The cables of a robot's arm pass through the middle of its shoulder reducer, where a hollow shaft of 15 mm bore spins at up to 500 rpm, and a still tube must keep them off it. Measured back from the reducer's output face, the output has a 13 mm bore 12 mm deep to hold the tube, and an encoder ring, 13 mm in bore and 3 mm thick, must sit on the tube with its near face at 53.5 mm. In front of the face the tube passes a 6 mm wall with a 14.5 mm hole. A braided bundle of up to 7 mm twists inside through 220°; 40 robots a year need one each.

Everything here is round and coaxial, so the tube is turned from 6061-T6 in one piece, 63.5 mm long.

Its 10 mm bore leaves the bundle room to twist. The middle is 14 mm outside, which gives a 2 mm wall and 0.5 mm of air to the spinning shaft.

At the output end the tube steps down to 13.02 mm for a press fit over 12 mm. The step is the stop, so pressing it home also sets where the encoder ring will sit. At the other end a 12.98 mm seat takes the ring against a second step, and the ring is glued there.

The press fit is light because the wall is thin. Its 0.02 mm of interference squeezes the 1.5 mm wall to about 130 MPa at the bore, where 6061-T6 yields at 240 to 276 MPa, and takes about 2 kN to press home at a friction of 0.15. A seat of 13.04 mm would double both, and bring the wall to its yield.

Beyond the output face the tube is 12.9 mm and carries on through the wall, ending 0.5 mm past it, so the cables never touch the hole's edge. Both mouths are chamfered to spare the braid.

CAD program (FreeCAD, mm):

```python
"""Shoulder cable tube."""

import FreeCAD as App
import Part
from FreeCAD import Vector

LEAD_IN = 0.5
PRESS = 0.02
SLIP = 0.02

REDUCER_SEAT = -36
REDUCER_FLANGE = 8
OUTPUT_WALL = 6
TUBE_D = 14
TUBE_SEAT = 13
TUBE_BORE = 10
TUBE_PAST = 13
READER_RISE = 9


def turned(outside, inside, edge=LEAD_IN):
    """Revolves steps of (diameter, from, to) about z, with a lead-in on each outer corner that has room for one."""
    corners = [Vector(d / 2, 0, z) for d, *ends in outside for z in ends]
    corners += [Vector(d / 2, 0, z) for d, *ends in inside for z in ends][::-1]
    points = []
    for before, here, after in zip(corners[-1:] + corners, corners, corners[1:] + corners[:1]):
        a, b = before - here, after - here
        if a.cross(b).y > 0 and min(a.Length, b.Length) > 2 * edge + 0.3:
            points += [here + a.normalize() * edge, here + b.normalize() * edge]
        else:
            points.append(here)
    section = Part.Face(Part.makePolygon(points + points[:1]))
    return section.revolve(Vector(0, 0, 0), Vector(0, 0, 1), 360)


back = REDUCER_SEAT - REDUCER_FLANGE

end, ring = back - TUBE_PAST, back - READER_RISE - 0.5
tube = turned(
    [
        (TUBE_SEAT - SLIP, end, ring),
        (TUBE_D, ring, -12),
        (TUBE_SEAT + PRESS, -12, 0),
        (TUBE_SEAT - 0.1, 0, OUTPUT_WALL + 0.5),
    ],
    [(TUBE_BORE, end, OUTPUT_WALL + 0.5)],
)

result = tube
Part.show(result)
```
